We need 3,000 a year of the link between a small robot arm's elbow and its gripper, with the elbow axis along y at x 0, z 0, x forward, in mm. At the elbow a servo horn's face lies at y −17, with 1.6 mm screws at x 5 and 15.5 and a 4 mm centre screw head, and on the other side a plain 4 mm pivot stands out 3 from a face at y 19.3; the upper arm's end sweeps a radius of 16.5 between them, and a 4 mm screw head 8.65 from the axis must be driven past the horn side. The gripper's micro servo stands upright with its output at (46.5, −5), 2.5 mm ears with their underside at z 3, body 22.5 × 11.8 and M2 holes at x 55.15 and 27.15, an idle jaw's M3 pivot stands at (46.5, 11), fingers sweep over it at z 9, and the elbow holds 0.036 N m, or 0.18 N m when its servo stalls.

The gripper wants a flat plate and the elbow wants two upright cheeks. One blank of 2 mm acrylic gives both: laser cut, then both cheeks folded down hot.

The plate lies on top of the servo's ears, at z 5.5 to 7.5, so the fingers pass 1.5 mm above it. It starts at x 19.3, outside the upper arm's 16.5 mm sweep. One cut places the servo window and the jaw's pivot hole, so their 16 mm spacing does not depend on a fold.

The horn-side cheek is rounded to 6.5 mm at the elbow, which lets the screw head pass at 6.65 mm. Its two 1.6 mm holes fit the horn screws without clearance. The idle cheek has a 4.2 mm hole.

Under the elbow's load, the weakest place is beside the notch where the fold begins, with 5.8 mm of cheek left. If the horn-side cheek took the full 0.036 N m there, the stress would be 36 / 11.2 = 3.2 MPa. With the servo stalled at 0.18 N m it would be 180 / 11.2 = 16 MPa. The notch may double that to 32 MPa, under half of the 70 MPa or so at which acrylic breaks.

CAD program (build123d, mm):

```python
"""Forearm."""

import math
from build123d import *

T = 2
BEND_R = 2
FOLD = BEND_R + T
RELIEF = 1.5  # a notch at each end of a fold keeps the sheet from cracking
M3_HOLE, M2_HOLE = 3.3, 2.3
HORN_HOLE = 5
TAPPER_D = 1.6
SERVO_L, SERVO_W, SERVO_BELOW = 22.5, 11.8, 14.5
SERVO_MID = (SERVO_W - SERVO_L) / 2
EAR_PITCH = 28
EAR_HOLES = (SERVO_MID + EAR_PITCH / 2, SERVO_MID - EAR_PITCH / 2)
SERVO_WINDOW = (23, 12.4)
HORN_TOP = 18
ARM_HORN_HOLES = [(5, 0), (15.5, 0)]  # two fitted screws carry the torque, 17 N each at stall
CHEEK_R, DRIVE_CHEEK_R = 7, 6.5  # an ear screw and its driver pass the edge of the driven cheek
DRIVE_CHEEK_Y = -19
EAR_Y = DRIVE_CHEEK_Y + T + HORN_TOP
THIN_HEAD_H, SERVO_ROOM = 0.8, 1  # between the pivot's head and the servo, which slides in with its horn on
IDLE_FLANGE_Y = EAR_Y + SERVO_BELOW + SERVO_ROOM + THIN_HEAD_H + T
PIVOT_PLAY = 0.6  # takes up the scatter of the folds
PIVOT_D = 4
CHEEK_HOLE = PIVOT_D + 0.2
IDLE_CHEEK_Y = IDLE_FLANGE_Y + PIVOT_PLAY + T
PLATE_X, PLATE_TOP = (19.3, 58.5), 7.5
WAIST_X, LOBE_X = 32, 61
CLAW_X, CLAW_Y = 46.5, -5
MODULE = 1
TEETH = 16
JAW_CENTRES = MODULE * TEETH


def mid(span):
    return (span[0] + span[1]) / 2


def size(span):
    return span[1] - span[0]


def polar(r, degrees):
    return r * math.cos(math.radians(degrees)), r * math.sin(math.radians(degrees))


def tangent(r, to, side):
    """Where a line from a point touches a circle about the origin; side 1 is anticlockwise from the point."""
    return polar(r, math.degrees(math.atan2(to[1], to[0]) + side * math.acos(r / math.hypot(*to))))


def patch(xs, ys, mode=Mode.ADD):
    """A rectangle in the open sketch, between two pairs of bounds."""
    with Locations((mid(xs), mid(ys))):
        Rectangle(abs(size(xs)), abs(size(ys)), mode=mode)


def holes(points, d):
    with Locations(*points):
        Circle(d / 2, mode=Mode.SUBTRACT)


def relief_ends(span):
    """The middles of the notches at both ends of a fold."""
    return span[0] - RELIEF / 2, span[1] + RELIEF / 2


def bend(centre, first, second):
    """The section of a square fold about centre, between two outward directions."""
    with BuildSketch(Plane(centre, x_dir=first, z_dir=Vector(first).cross(Vector(second)))) as s:
        Circle(FOLD)
        Circle(BEND_R, mode=Mode.SUBTRACT)
        Rectangle(FOLD, FOLD, align=Align.MIN, mode=Mode.INTERSECT)
    return s.sketch


def upright(y):
    """The xz plane at y, facing -y."""
    return Plane.XZ.offset(-y)


def servo_mount():
    """The window and screw holes of a micro servo, about its output."""
    with BuildSketch() as s:
        with Locations((SERVO_MID, 0)):
            Rectangle(*SERVO_WINDOW)
        with Locations(*[(x, 0) for x in EAR_HOLES]):
            Circle(M2_HOLE / 2)
    return s.sketch


def forearm_plate_panel():
    with BuildSketch() as s:
        patch(PLATE_X, (DRIVE_CHEEK_Y + FOLD, IDLE_CHEEK_Y - FOLD))
        with Locations((CLAW_X, CLAW_Y)):
            add(servo_mount(), mode=Mode.SUBTRACT)
        holes([(CLAW_X, CLAW_Y + JAW_CENTRES)], M3_HOLE)
    return s.sketch


def forearm_cheek_panel(driven):
    r, fold_z, lobe_r = DRIVE_CHEEK_R if driven else CHEEK_R, PLATE_TOP - FOLD, FOLD
    waist, crest = (WAIST_X, fold_z - lobe_r), (PLATE_X[0] - RELIEF, PLATE_TOP)
    with BuildSketch() as s:
        Circle(r)
        Polygon(crest, tangent(r, crest, 1), tangent(r, waist, -1), waist, (LOBE_X, waist[1]), (LOBE_X, PLATE_TOP), align=None)
        with Locations((LOBE_X, fold_z)):
            Circle(lobe_r)
        patch((PLATE_X[0] - RELIEF, PLATE_X[1] + RELIEF), (fold_z, PLATE_TOP), Mode.SUBTRACT)
        holes([(x, fold_z) for x in relief_ends(PLATE_X)], RELIEF)
        holes([(0, 0)], HORN_HOLE if driven else CHEEK_HOLE)
        if driven:
            holes(ARM_HORN_HOLES, TAPPER_D)
    return s.sketch


with BuildPart() as p:
    extrude(Plane.XY.offset(PLATE_TOP - T) * forearm_plate_panel(), amount=T, dir=(0, 0, 1))
    for y, side in ((DRIVE_CHEEK_Y, -1), (IDLE_CHEEK_Y, 1)):
        extrude(bend((mid(PLATE_X), y - side * FOLD, PLATE_TOP - FOLD), (0, 0, 1), (0, side, 0)), amount=size(PLATE_X) / 2, both=True)
        extrude(upright(y) * forearm_cheek_panel(side < 0), amount=T, dir=(0, -side, 0))

result = p.part
```
